In the wheel motor of a small cart, a ring of magnets has to be carried on a steel shaft. This part joins them.

- Datum: the shaft's shoulder, 19.5 mm across. From it runs a knurled seat, 16.04 mm across and 19 mm long; beyond it the shaft is thinner, so the part comes on from that end.
- The magnet ring is 17 mm long, with a bore of 51.0 and an outside of 61.8. One end lies level with the shoulder, and the ring slides on from that side.
- It turns in a stator bored 63.0, so it must run true.
- A fixed bearing boss begins 24 mm from the shoulder.
- Torque: 1.4 N m steady, 3.3 at peak, both ways. Up to 60 °C.
- Low inertia is welcome.
- 20 a year.

The air gap is only 0.6 mm a side, so bore and magnet seat must share one axis. Turning both in one chucking gives that. I choose 6061: it is light, and soft enough for the shaft's knurl to bite into the plain 16 mm bore. At 60 °C aluminium outgrows steel by 0.008 mm on this bore: that could free a light smooth press fit, but the knurl, 0.04 mm over the bore, keeps its bite.

The magnets are bonded to a seat of 50.96 mm. At peak the bond carries 3.3 / 0.0255 = 130 N over 2,700 mm², about 0.05 MPa. A flange 55 mm across and 2 mm thick stops the ring at 17 mm and stays well inside the stator. It brings the length to 19 mm, the whole of the knurl.

Six 10 mm holes take out 24 g and leave 3.7 mm of metal on both sides. Chamfers at the shoulder end lead in the shaft and the ring.

The part in FreeCAD (millimetres):

```python
"""Rotor hub. The shaft's shoulder lies at z = -28, and the knurled seat runs from it towards -z."""

import math
import FreeCAD as App
import Part
from FreeCAD import Vector

STACK = 13
STACK_TOP = -30
ROTOR_BORE = 51
ROTOR_TOP, ROTOR_BACK, ROTOR_SEAT = STACK_TOP + 2, STACK_TOP - STACK - 2, 16


def ring(radius, count, start=0):
    """Points evenly round a circle."""
    angles = [math.radians(start + 360 * k / count) for k in range(count)]
    return [(radius * math.cos(a), radius * math.sin(a)) for a in angles]


def section(outline):
    """Half section of a round piece from (diameter, z) or (diameter, z, chamfer)."""
    plain, corners = [Vector(p[0] / 2, 0, p[1]) for p in outline], []
    for k, point in enumerate(outline):
        if len(point) > 2:
            for beside in (plain[k - 1], plain[(k + 1) % len(plain)]):
                corners.append(plain[k] + (beside - plain[k]).normalize() * point[2])
        else:
            corners.append(plain[k])
    return Part.Face(Part.makePolygon(corners + corners[:1]))


ROTOR_HUB_SECTION = [(ROTOR_SEAT, ROTOR_BACK - 2), (ROTOR_BORE + 4, ROTOR_BACK - 2), (ROTOR_BORE + 4, ROTOR_BACK), (ROTOR_BORE - 0.04, ROTOR_BACK), (ROTOR_BORE - 0.04, ROTOR_TOP, 0.5), (ROTOR_SEAT, ROTOR_TOP, 0.6)]

hub = section(ROTOR_HUB_SECTION).revolve(Vector(0, 0, 0), Vector(0, 0, 1), 360)
for x, y in ring((ROTOR_SEAT + ROTOR_BORE) / 4, 6):
    hub = hub.cut(Part.makeCylinder(10 / 2, ROTOR_TOP - ROTOR_BACK + 2, Vector(x, y, ROTOR_BACK - 2)))  # to lighten it

result = hub
Part.show(result)
```
